A shaft-mounted gearbox on a cart's driven wheel is kept from turning by an arm, whose rubber-bushed eye is held by an M20 bolt between two of these pieces. Taking the wheel's axis as datum, the eye is 365 mm toward the cart's middle and 120 above. A cross channel's flat back stands 330 mm toward the middle, on the wheel's side of which nothing may be attached; it reaches from 188 up to the deck's underside at 388. Braking puts up to 20 kN on the eye, square to the line from axis to eye, half on each piece, in both directions. The welded frame may place the eye 3 mm too near or too far. With four on a cart, 160 are needed yearly.

Each piece takes 10 kN, mostly up and down, so I hang it from the deck as a flat strip and let its edge lie against the channel. It is 12 mm S235, laser-cut and welded to both.

The strip is 70 wide with a round end of R35 about the bolt. Half that width is exactly the distance from the bolt to the channel's back, so the edge meets the channel over its full 200 mm height. Only the lowest part stands free.

The hole is a slot, 22 wide and 28 long, lying along the line to the wheel's axis. It absorbs the frame's 3 mm either way. Since the force acts square to that line, the slot gives it no extra play.

Across the slot's length, 10 kN on 12 x (70 - 28) mm is 20 MPa. The strip is stressed more where its weld to the channel ends, 68 mm above the bolt. There the force's sideways 3.1 kN bends the 12 x 70 mm section with 22 MPa, and its upright 9.5 kN adds 11. That makes 33 MPa, a swing of 66 when the load reverses. A weld's end on a plate's edge bears a swing of about 40 MPa two million times, and so 66 some 440,000 times. At 100 full reversals a day that is over ten years.

The part in build123d (millimetres):

```python
"""Torque lug. The origin is the bolt's axis, in the middle of the slot; x points toward the wheel and y up to the deck."""

import math
from build123d import *

HEIGHT = 650
DECK_T = 12
UNDER = HEIGHT - DECK_T
TORQUE_CHANNEL_X = 1400
WHEEL_D = 500
AXLE_Z = WHEEL_D / 2
DRIVE_X = 1730
TORQUE_LUG_R = 35
TORQUE_LUG_T = 12
TORQUE_SLOT = 6
TORQUE_PIN = (TORQUE_CHANNEL_X - TORQUE_LUG_R - DRIVE_X, 120)
ARM_ANGLE = math.degrees(math.atan2(TORQUE_PIN[1], TORQUE_PIN[0]))
BUSH_BORE = 20
CLEAR = {3: 3.2, 4: 4.5, 5: 5.5, 8: 9, 10: 11, 12: 13.5, 16: 17.5, 20: 22}

with BuildPart() as lug:
    with BuildSketch():
        Circle(TORQUE_LUG_R)
        Rectangle(2 * TORQUE_LUG_R, UNDER - AXLE_Z - TORQUE_PIN[1], align=(Align.CENTER, Align.MIN))
        SlotCenterToCenter(TORQUE_SLOT, CLEAR[BUSH_BORE], rotation=ARM_ANGLE, mode=Mode.SUBTRACT)
    extrude(amount=TORQUE_LUG_T)

result = lug.part
```
